The battery of a delivery robot goes in and out through a hatch in the chassis floor. This part closes the hatch and carries the battery. Datum: hatch centre; chassis underside at z = 0; y along the travel.

- Hatch: 192 × 158 mm (x, y), with side notches that make it 242 wide over the middle 76 mm.
- M5 nuts in the chassis at (±112, ±58).
- Battery: 186 × 150 × 125 mm, 4.2 kg, standing at z = 0, with its edges along x rounded to a radius of 4 mm. It must not slide along y when the robot brakes or bumps something.
- A strap over the battery holds it down and sideways; its feet have M5 nuts at (±108, ±22).
- Load: three times the battery's weight, about 125 N, over thresholds.
- The floor is 29 mm below: keep everything, screw heads included, above z = -7.
- Mopped floors. 2,000 a year.

Floor clearance rules out a deep pan, so the tray is a flat sheet under the chassis with its stiffening turned up into the hatch. It is 1.9 mm DC01 steel, laser cut, bent and zinc plated against wet floors. With low button heads, nothing hangs more than about 4.7 mm below the chassis.

The sheet is 242 × 148 mm. Spread over the battery's 186 mm, in the middle of the 224 mm between screws, 125 N gives 4.1 N m, or 46 MPa in the flat sheet alone. Two lips, 20 mm high and 178 mm long, run across the robot and make it much stiffer.

The lips also hold the battery. Their inner faces are 152 mm apart, 1 mm clear of it on each side, and their outer faces still pass the 158 mm hatch.

Eight 5.5 mm holes take the screws: four to the chassis, four to the strap. The battery can be strapped down on the bench and the whole unit lifted in.

The part in build123d (millimetres):

```python
"""Battery tray. Shuts the chassis's hatch; its lips keep the battery from sliding.

Drawn with its own underside on z = 0, which lies 1.9 below the chassis's underside.
"""

import math
from build123d import *

SHEET = 1.9
LIP = 20
BATTERY = (186, 150, 125)
STRAP_SCREWS = tuple((x, y) for x in (-108, 108) for y in (-22, 22))
HATCH_SCREWS = tuple((x, y) for x in (-112, 112) for y in (-58, 58))


def rectangle(u0, u1, v0, v1, r0=0, r1=None):
    """Corners with radius r0 at v0, and r1 at v1."""
    r1 = r0 if r1 is None else r1
    return [(u0, v0, r0), (u1, v0, r0), (u1, v1, r1), (u0, v1, r1)]


def outline(corners, inset=0):
    """The face within corners (u, v) or (u, v, radius), with every side moved inward by inset."""
    points = [Vector(*c[:2]) for c in corners]
    sense = math.copysign(1, sum(a.cross(b).Z for a, b in zip(points, points[1:] + points[:1])))
    bends = []
    for k, point in enumerate(points):
        a, b = (point - points[k - 1]).normalized(), (points[(k + 1) % len(points)] - point).normalized()
        point += Vector(-a.Y - b.Y, a.X + b.X) * (sense * inset / (1 + a.dot(b)))
        if len(corners[k]) < 3 or not corners[k][2]:
            bends.append([point])
            continue
        radius, half = max(corners[k][2] - inset * math.copysign(1, sense * a.cross(b).Z), 0.4), math.acos(a.dot(b)) / 2
        bends.append([point - a * radius * math.tan(half), point + (b - a).normalized() * radius * (1 / math.cos(half) - 1), point + b * radius * math.tan(half)])
    edges = []
    for bend, following in zip(bends, bends[1:] + bends[:1]):
        if len(bend) == 3:
            edges.append(Edge.make_three_point_arc(*bend))
        if (following[0] - bend[-1]).length > 1e-6:
            edges.append(Edge.make_line(bend[-1], following[0]))
    return Face(Wire(edges))


def lip(start, end, out, up, high=LIP, t=SHEET, corner=3, r=SHEET):
    """A bend and its leg. It leaves the sheet's outer face along start to end, going out, and turns up."""
    start, run = Vector(start), Vector(end) - Vector(start)
    section = Plane(start, out, Vector(out).cross(Vector(up)))
    with BuildSketch() as bend:
        with Locations((0, r + t)):
            Circle(r + t)
            Circle(r, mode=Mode.SUBTRACT)
        Rectangle(r + t, r + t, align=Align.MIN, mode=Mode.INTERSECT)
    leg = Plane(start + Vector(out) * r, run, run.cross(Vector(up)))
    return [Solid.extrude(section * bend.face(), run), Solid.extrude(leg * outline(rectangle(0, run.length, r + t, high, 0, corner)), Vector(out) * t)]


half, y, lip_x = HATCH_SCREWS[-1][0] + 9, BATTERY[1] / 2 + 1 - SHEET, BATTERY[0] / 2 - 4
with BuildPart() as part:
    with BuildSketch():
        RectangleRounded(2 * half, 2 * y, 6)
        with Locations(*HATCH_SCREWS, *STRAP_SCREWS):
            Circle(2.75, mode=Mode.SUBTRACT)
    extrude(amount=SHEET)
    add([solid for s in (1, -1) for solid in lip((-lip_x, s * y, 0), (lip_x, s * y, 0), (0, s, 0), (0, 0, 1))])

result = part.part
```
